Please design the middle shaft of a hoist's two-stage gearbox. Zero is the inner face of its first bearing, and sizes count toward the second.

- Bearing 6000 (bore 10 mm): -8 to 0.
- Driven gear, 12 mm wide, bore 11.98 mm with a keyway for a 4 mm key: 3 to 15.
- Output gear, 98 teeth, module 1.25, profile shift -0.4, 20 mm wide: 18 to 38. This shaft must drive it at 8.17:1 with 68.75 mm between centres.
- Bearing 6001 (bore 12 mm): 40 to 48.

The shaft carries 15 Nm, and 20 Nm when the overload clutch slips, in both directions of turning. The box is filled with grease. The hoist lifts for a quarter of the shift. We make 150 a year.

A ratio of 8.17 to a 98-tooth gear means 12 teeth, too few for a separate pinion on a 12 mm shaft. The teeth are cut into the shaft itself. A profile shift of +0.4 avoids undercut and balances the gear's -0.4. They are 22 mm long, 1 mm more than the gear at each end.

The tooth force is 15 Nm / 7.5 mm = 2 kN. Between the bearings it bends the 12.9 mm root by about 23 Nm, or 110 MPa. Case-hardened 16MnCr5 suits that and the tooth contact.

Necks of 12.8 mm and seats of 12 mm lie below the root, so the hob runs out freely. The 4 x 12 mm key sees about 210 MPa at 15 Nm. That is high, so the gear's 0.02 mm press fit must share the torque.

The shaft is turned, keyed, hobbed and hardened, then ground on its seats between centres.

CAD program (build123d, mm):

```python
"""Lay shaft. Z runs along it toward the second bearing; the brief's zero, the first bearing's inner face, is at z = -76."""

import math
from build123d import *

BODY_HALF = 76
BULKHEAD = (-36, -24)
MODULE_M, SHIFT, BACKLASH, TEETH = 1.25, 0.4, 0.05, (11, 72, 12, 98)
FIRST_Z = (-73, -61)
SECOND_Z = (-58, -38)
FIRST_BORE = 12
KEYS = {3: (3, 1.8, 1.4), 4: (4, 2.5, 1.8), 5: (5, 3, 2.3), 8: (7, 4, 3.3)}  # DIN 6885: height, depth in the shaft, depth in the hub
ON_BASE = (Align.CENTER, Align.CENTER, Align.MIN)
Z = Vector(0, 0, 1)


def facing(point, way):
    """A place at a point, with its Z along a direction."""
    return Plane(origin=Vector(point), z_dir=way).location


def figure(points, plane=Plane.XY, holes=()):
    """A sketch through corners (x, y) or (x, y, radius), less round holes (x, y, diameter)."""
    with BuildSketch(plane) as sketch:
        with BuildLine():
            Polyline(*[p[:2] for p in points], close=True)
        make_face()
        for radius in {p[2] for p in points if len(p) > 2}:
            corners = [p[:2] for p in points if p[2:] == (radius,)]
            fillet([v for v in sketch.vertices() if any(math.dist((v.X, v.Y), c) < 1e-4 for c in corners)], radius)
        for x, y, d in holes:
            with Locations((x, y)):
                Circle(d / 2, mode=Mode.SUBTRACT)
    return sketch.sketch


def stepped(z, steps, lead=0.5):
    """The outline (radius, z) of a shaft that starts at z and runs through steps (diameter, end), with a chamfer at each end."""
    line = []
    for d, end in steps:
        line += [(d / 2, z), (d / 2, end)]
        z = end
    (r0, z0), (r1, z1) = line[0], line[-1]
    return [(r0 - lead, z0), (r0, z0 + lead), *line[1:-1], (r1, z1 - lead), (r1 - lead, z1)]


def section(outside, inside=None):
    """Half the section of a turned piece."""
    return figure([*outside, *reversed(inside or [(0, outside[0][1]), (0, outside[-1][1])])], Plane.XZ)


def centre_holes(outline):
    """The 60 degree centres in both ends of a shaft that is ground between them."""
    with Locations(facing((0, 0, outline[0][1]), Z), facing((0, 0, outline[-1][1]), -Z)):
        Cone(1.5, 0.1, 1.4 * math.sqrt(3), align=ON_BASE, mode=Mode.SUBTRACT)


def key_seat(d, width, length, z, side=1):
    """A closed keyway on the +X or the -X side of a shaft."""
    with BuildSketch(Plane.YZ.offset(side * (d / 2 - KEYS[width][1]))) as way:
        with Locations((0, z)):
            SlotOverall(length, width, rotation=90)
    extrude(way.sketch, side * width, mode=Mode.SUBTRACT)


def tip_diameter(teeth, shift):
    return MODULE_M * (teeth + 2 + 2 * shift)


def gear_outline(teeth, shift, z):
    """Involute teeth of 20 degrees, the first on +X."""
    pressure, pitch = math.radians(20), MODULE_M * teeth / 2
    base, tip = pitch * math.cos(pressure), tip_diameter(teeth, shift) / 2
    root = tip - 2.25 * MODULE_M
    involute = lambda a: math.tan(a) - a
    half = lambda r: (MODULE_M * (math.pi / 2 + 2 * shift * math.tan(pressure)) - BACKLASH) / (2 * pitch) + involute(pressure) - involute(math.acos(min(base / r, 1)))
    low = max(base, root + 0.3 * MODULE_M)
    flank = [(r, half(r)) for r in (low + (tip - low) * k / 4 for k in range(5))]
    foot = (root, min(flank[0][1] + 0.25 * MODULE_M / root, 0.93 * math.pi / teeth))
    edges = []
    for k in range(teeth):
        spot = lambda r, a: (r * math.cos(2 * math.pi * k / teeth + a), r * math.sin(2 * math.pi * k / teeth + a), z)
        for side in (-1, 1):
            edges.append(Edge.make_line(spot(foot[0], side * foot[1]), spot(flank[0][0], side * flank[0][1])))
            for part in [flank[:3], flank[2:]] if teeth < 20 else [flank[::2]]:
                edges.append(Edge.make_three_point_arc(*[spot(r, side * a) for r, a in part]))
        edges.append(Edge.make_line(spot(tip, -flank[-1][1]), spot(tip, flank[-1][1])))
        edges.append(Edge.make_line(spot(*foot), spot(root, 2 * math.pi / teeth - foot[1])))
    return Face(Wire.combine(edges)[0])


def cut_teeth(teeth, shift, z0, z1):
    """Leaves the teeth standing on a blank between two heights."""
    rim = Wire.make_circle(tip_diameter(teeth, shift) / 2 + 1, Plane.XY.offset(z0))
    extrude(Face(rim, [gear_outline(teeth, shift, z0).outer_wire()]), z1 - z0, dir=Z, mode=Mode.SUBTRACT, clean=False)


LAY_TEETH = (SECOND_Z[0] - 1, SECOND_Z[1] + 1)
LAY_SHAFT = stepped(-BODY_HALF - 8, [(10, -BODY_HALF), (FIRST_BORE, FIRST_Z[1]), (12.8, LAY_TEETH[0]), (tip_diameter(TEETH[2], SHIFT), LAY_TEETH[1]), (12.8, BULKHEAD[0] - 0.2), (12, BULKHEAD[0] + 8)], 0.4)
LAY_KEY = (FIRST_BORE, 4, 12, FIRST_Z[0] + 5)

with BuildPart() as part:
    revolve(section(LAY_SHAFT), Axis.Z)
    centre_holes(LAY_SHAFT)
    cut_teeth(TEETH[2], SHIFT, *LAY_TEETH)
    key_seat(*LAY_KEY)

result = part.part
```
